For cleaning, a pipette's piston, spring and seal should come out of their tube in one piece when the piston head is pulled, and seat again when it is pushed right down. This part links them. Heights are from the seal's flange, on which it stands.

The seal has a Ø2.1 neck up to 1.1 mm and a Ø2.9 head from there to 2.1. A Ø1 piston runs through. It hangs from a Ø2.6 shank that ends in a Ø3.6 catch, 2 long. At the top of the stroke the catch's underside is at 38.9; it travels 17 down and must run free. The piston may rise no more than 1 mm before it is caught.

A spring, Ø7.3 outside and 6.4 inside, stands on top at 44.1 and pushes with up to 2.5 N. The tube's bore is Ø4.7 at 0.3, Ø5.1 at 10.1, Ø6.3 at 25.1 and Ø7.7 at 41.1. Expect ethanol and 121 °C steam. 20,000 a year.

Three parts have to be linked here without tools or small fasteners, so it is a slim body with a stepped channel open along one side. Seal, piston and catch are laid in sideways, and the tube's bore then keeps them there.

The channel's steps do the linking. At the foot it grips behind the seal's head. Higher up, a Ø3.9 pocket gives the catch its 17 mm of travel plus 0.7 at each end. Above the pocket the channel narrows to 2.8 mm, so the catch stops there after rising 0.7. At the other end the catch meets the pocket's floor, and a push on the piston head seats the seal.

The outside tapers with the bore and clears it by 0.11 to 0.18 mm above the chamfered foot, which keeps the piston's guide central. A Ø6.2 spigot centres the spring.

Beside the channel the walls are under 1 mm in places, so it is moulded in PPS with 40% glass, which stays stiff at 121 °C. The open channel lets a simple two-part mould form it.

The part in CadQuery (millimetres):

```python
"""Seal retainer. Holds gasket, piston and spring together, so that the piston head draws them out of the tube as one, and seats them when it is pressed right down.
Z counts up from the tube's lower end: the seal's flange, on which this part stands, is at Z = 40.9."""

import math

import cadquery as cq

DRAFT = 0.7
PISTON_D = 1
STROKE = 17
SEAL_Z = 38
GASKET_D = 2.1
GASKET_H = 5
GASKET_FLANGE_T = 0.8
GLAND_W, GASKET_HEAD_D, GASKET_HEAD_T = 1.3, 2.9, 1
RETAINER_Z, RETAINER_TOP, BRIDGE_Z = SEAL_Z + 2 * GASKET_FLANGE_T + GLAND_W, 85, 82.5
SHANK_D, CATCH_D, CATCH_H, CATCH_PLAY, COIL_SEAT_D = 2.6, 3.6, 2, 0.7, 6.2  # the piston head's catch runs in the retainer
HEAD_FROM = BRIDGE_Z - CATCH_PLAY - CATCH_H


def turned(*outline):
    """An outline of (radius, z), revolved about Z."""
    return cq.Workplane("XZ").polyline(outline).close().revolve(360, (0, 0, 0), (0, 1, 0))


def retainer_room():
    """The retainer's channel, open to one side: for the gasket's neck and head, the bare piston, the catch's travel and the shank."""
    head, floor = SEAL_Z + GASKET_H, HEAD_FROM - STROKE - CATCH_PLAY
    steps = [(GASKET_D + 0.15, RETAINER_Z - 1), (GASKET_HEAD_D + 0.15, head - GASKET_HEAD_T - 0.1), (PISTON_D + 0.6, head + 0.2), (CATCH_D + 0.3, floor), (SHANK_D + 0.2, BRIDGE_Z), (0, RETAINER_TOP + 2)]

    def half_outline(grow):
        """One side of the channel's outline, with every wall and ledge moved outwards by grow."""
        ledges = [z + (grow if d < below else -grow) for (below, _), (d, z) in zip([(0, 0)] + steps, steps)]
        return [(d / 2 + grow, z) for (d, _), low, high in zip(steps, ledges, ledges[1:]) for z in (low, high)]

    def both_sides(half):
        return half + [(-r, z) for r, z in reversed(half)]

    depth = 4.5
    half = half_outline(0)
    mouth = half_outline(depth * math.tan(math.radians(DRAFT)))
    channel = (
        cq.Workplane("XZ")
        .polyline(both_sides(half)).close()
        .workplane(offset=-depth)
        .polyline(both_sides(mouth)).close()
        .loft(ruled=True)
    )
    return channel.union(turned((0, half[0][1]), *half, (0, half[-1][1])))


seat = COIL_SEAT_D / 2
retainer = turned((0, RETAINER_Z), (1.95, RETAINER_Z), (2.25, RETAINER_Z + 0.7), (2.42, 51), (3, 66), (3.7, 82), (3.7, RETAINER_TOP), (seat, RETAINER_TOP), (seat - 0.2, RETAINER_TOP + 1), (0, RETAINER_TOP + 1.1))

result = retainer.cut(retainer_room())
```
